The operator of a milling head locks its quill by swinging this lever through 65°, and 150 N by hand has to give 19 N m at the clamp screw. The screw's head offers a 20 mm flat, 14 mm from the screw's axis, with an M12 thread 20 mm deep; at the outer end goes a bought ball knob with an M10 thread 15 mm deep, gripped 13 mm beyond its base. Released, the lever leans on a fixed 10 mm pin that stands 76 mm out from the screw's axis, with its centre 13.75 mm to the side of the lever's centre line. It works in coolant and chips, and 60 are wanted a year.

A torque of 19 N m at 150 N needs the hand 127 mm from the screw's axis. Taking off 14 mm to the seat and 13 mm in the knob leaves a bar 100 mm long.

The stop pin sets the thickness: 13.75 mm less the pin's 5 mm radius is 8.75 mm, so the bar is 17.5 mm across and touches the pin at the right angle. It also leaves a broad shoulder on the 20 mm flat.

Each end is turned to a stud, M12 x 17 for the screw and M10 x 14 for the knob, with a 3 mm relief behind the thread so that the shoulder seats fully. The weakest place is the M12 relief, 9.4 mm across: 150 N × 113 mm / 81.5 mm³ = 208 N/mm², which C45 bar carries without heat treatment. The lever is blackened.

CAD program (CadQuery, mm):

```python
"""Clamp lever. The origin lies on the shoulder that meets the screw's flat, 14 mm from the screw's axis; z runs toward the knob."""

import cadquery as cq

STUD_RELIEF_D, STUD_RELIEF_L = {10: 7.7, 12: 9.4}, 3  # DIN 76, behind the studs
KNOB_THREAD = 10
KNOB_STUD_L = 14
LEVER_THREAD = 12
LEVER_STUD_L = 17
LEVER_D = 17.5
LEVER_L = 100


def stud(d, length):
    """A threaded end with its relief, which stands on the XY plane."""
    relief = cq.Workplane("XY").circle(STUD_RELIEF_D[d] / 2).extrude(STUD_RELIEF_L)
    thread = (
        cq.Workplane("XY", origin=(0, 0, STUD_RELIEF_L))
        .circle(d / 2)
        .extrude(length - STUD_RELIEF_L)
        .faces(">Z")
        .edges()
        .chamfer(1)
    )
    return relief.union(thread)


lever = (
    cq.Workplane("XY")
    .circle(LEVER_D / 2)
    .extrude(LEVER_L)
    .edges("%CIRCLE")
    .chamfer(0.5)
    .union(stud(LEVER_THREAD, LEVER_STUD_L).rotate((0, 0, 0), (1, 0, 0), 180))
    .union(stud(KNOB_THREAD, KNOB_STUD_L).translate((0, 0, LEVER_L)))
)

result = lever
```
